The back of our prosthetic hand has an oval recess with a push-button hidden below it. Design the panel that fills the recess and lets the wearer press the button through it.

Datum: the centre of the recess's flat floor, X toward the fingers. The recess is 45.3 x 16.8 mm, with corner radii of about 3.7 mm at the rear and 7.7 mm in front. The cover around it runs into a crown 2 mm above the datum, of 300 mm radius along and 50 mm across; the panel must continue it.

A tongue is cut in the floor, 6 mm wide, from X = -16 to its root at X = 19, with a 0.8 mm slit round its sides and free end. It works the switch under the centre and dips by up to 1.3 mm at its free end. A light thumb press, well under 10 N, should do. The panel keeps dirt out of the slit. We build 300 hands a year.

A stiff panel would bridge the tongue, so this is a rubber key, moulded in chloroprene of about 60 Shore A. It is 45 x 16.5 mm, which leaves 0.15 mm all round, and its top follows the given crown.

The trouble lies at the slit: solid rubber bonded across it would hold the tongue back. A groove in the underside therefore leaves a web of only 0.8 mm over the slit. The groove's roof is crowned like the top, so the web is equally thick everywhere.

What remains underneath is a rim 2.5 mm wide, bonded to the floor, and a middle pad of 32 x 6 mm, bonded to the tongue. No adhesive goes into the groove. I expect about 6 N at the switch; the rubber's stiffness varies, so measure it on the first panels.

CAD program (CadQuery, mm):

```python
"""Button panel. A rubber key, 60 Shore A. Its middle lies on the cover's tongue, and a thin web spans the tongue's slit."""

import cadquery as cq

PANEL, PANEL_AT, PANEL_CORNERS = (45, 16.5), (46, -1, 23.4), (3.5, 7.5)  # corner radii: rear, front
PANEL_T, PANEL_CROWN = 2, (300, 50)  # radii along and across
PANEL_RIM, PANEL_WEB = 2.5, 0.8  # its bonded rim, and the web that flexes inside it
TONGUE_X = (30, 65)
TONGUE_W = 6


def panel_outline(margin=0.0):
    outline = cq.Sketch().rect(PANEL[0] + 2 * margin, PANEL[1] + 2 * margin)
    for end, radius in zip(("<X", ">X"), PANEL_CORNERS):
        outline = outline.vertices(end).fillet(radius + margin).reset()
    return outline


def crowned(outline, height):
    """A pad that is crowned both ways."""
    along, across = PANEL_CROWN
    crown = (
        cq.Workplane("XY", origin=(0, 0, height - along))
        .moveTo(along - across, 0)
        .circle(across)
        .revolve(360, (0, 0, 0), (0, 1, 0))
    )
    return cq.Workplane("XY").placeSketch(outline).extrude(height + 1).intersect(crown)


tongue = (
    cq.Workplane("XY")
    .slot2D(2 * (PANEL_AT[0] - TONGUE_X[0]), TONGUE_W)
    .extrude(PANEL_T)
)
groove = crowned(panel_outline(-PANEL_RIM), PANEL_T - PANEL_WEB).cut(tongue)
panel = crowned(panel_outline(), PANEL_T).cut(groove)

result = panel
```
